Please design the rail from which data-centre aisle panels, curtains and doors hang. Datum: one end and the underside.

- Length 1500 mm, butting square against the next rail.
- Fixings on the underside and both sides, all in line: first centre 25 mm from the end, then every 50 mm. Side fixings are centred 17 mm above the underside.
- Each must clear an M12 bolt by 1 mm after finishing and let it slide at least 12 mm lengthwise. Nuts and 24 mm washers go on behind, by socket on the underside, by spanner at the sides; M10 hanger rods through the underside use 30 mm washers.
- Earthing: bare steel on the underside, 30 mm wide and 40 mm long, centred on the first and last fixings, for a bonding lug on a toothed washer.
- Room: 50 mm wide, 40 mm high. Mass: under 1.75 kg.
- Load: 200 N downward, midway between hangers 1200 mm apart, at no more than half of yield. With supports 750 mm apart, also 250 N sideways.

Dry indoor use; black. We need 20,000 a year, cheaply.

Three faces need bolts with reachable nuts, so the rail is an open U. Mild steel S235 strip, 1.5 mm thick, is punched flat, roll-formed and sheared; 30,000 m a year justifies the rolls. Black powder follows, with the underside masked 30 × 40 mm round each end slot so that the bonding lug meets bare steel.

The outside is 45 × 32 mm. That leaves 42 mm inside for washer and socket, and 39 mm of flat web under the 30 mm washers. Inside bend radii are one wall.

Powder up to 0.1 mm thick closes a slot by 0.2 mm, so the slots are 13.2 mm wide. At 27 mm long they let an M12 bolt slide 14.8 mm after coating. Flange slots stay 7.4 mm from the bend and 8.4 mm from the free edge, so rolling shouldn't distort them.

Through the slots the section modulus is about 550 mm³. With its own weight the rail sees 61,800 / 550 = 112 MPa, just under half of the 235 MPa yield. The sideways case is to be tested.

CAD program (CadQuery, mm):

```python
"""Rail. A U channel along Y, lying on its web with the mouth up.

The origin is on the underside at mid-length, 750 mm from the end that the brief measures from.
The inside corners are drawn sharp; the rolled rail has BEND_RADIUS there.
"""

import cadquery as cq

LENGTH = 1500
WIDTH = 45
HEIGHT = 32
WALL = 1.5
BEND_RADIUS = WALL
COAT_MAX = 0.1  # black powder, at its thickest
BOLT_HOLE = 13  # clear after coating: M12, ISO 273 fine series
SLOT_WIDTH = BOLT_HOLE + 2 * COAT_MAX
SLOT_LENGTH = 27
SLOT_PITCH = 50  # the end slots' centres lie half a pitch in, so the rows run on across a butt joint
SLOT_COUNT = LENGTH // SLOT_PITCH
SLOT_HEIGHT = 17  # of the flange rows, above the web's underside

channel = (
    cq.Workplane("XY")
    .box(WIDTH, LENGTH, HEIGHT, centered=(True, True, False))
    .edges("|Y and <Z")
    .fillet(BEND_RADIUS + WALL)
)
mouth = cq.Workplane("XY", origin=(0, 0, WALL)).box(
    WIDTH - 2 * WALL, LENGTH, HEIGHT, centered=(True, True, False)
)
rail = channel.cut(mouth)

# Web slots
web_slots = (
    cq.Workplane("XY")
    .rarray(1, SLOT_PITCH, 1, SLOT_COUNT)
    .slot2D(SLOT_LENGTH, SLOT_WIDTH, 90)
    .extrude(WALL)
)
rail = rail.cut(web_slots)

# Flange slots, through both flanges
flange_slots = (
    cq.Workplane("YZ", origin=(0, 0, SLOT_HEIGHT))
    .rarray(SLOT_PITCH, 1, SLOT_COUNT, 1)
    .slot2D(SLOT_LENGTH, SLOT_WIDTH)
    .extrude(WIDTH / 2, both=True)
)
rail = rail.cut(flange_slots)

result = rail
```
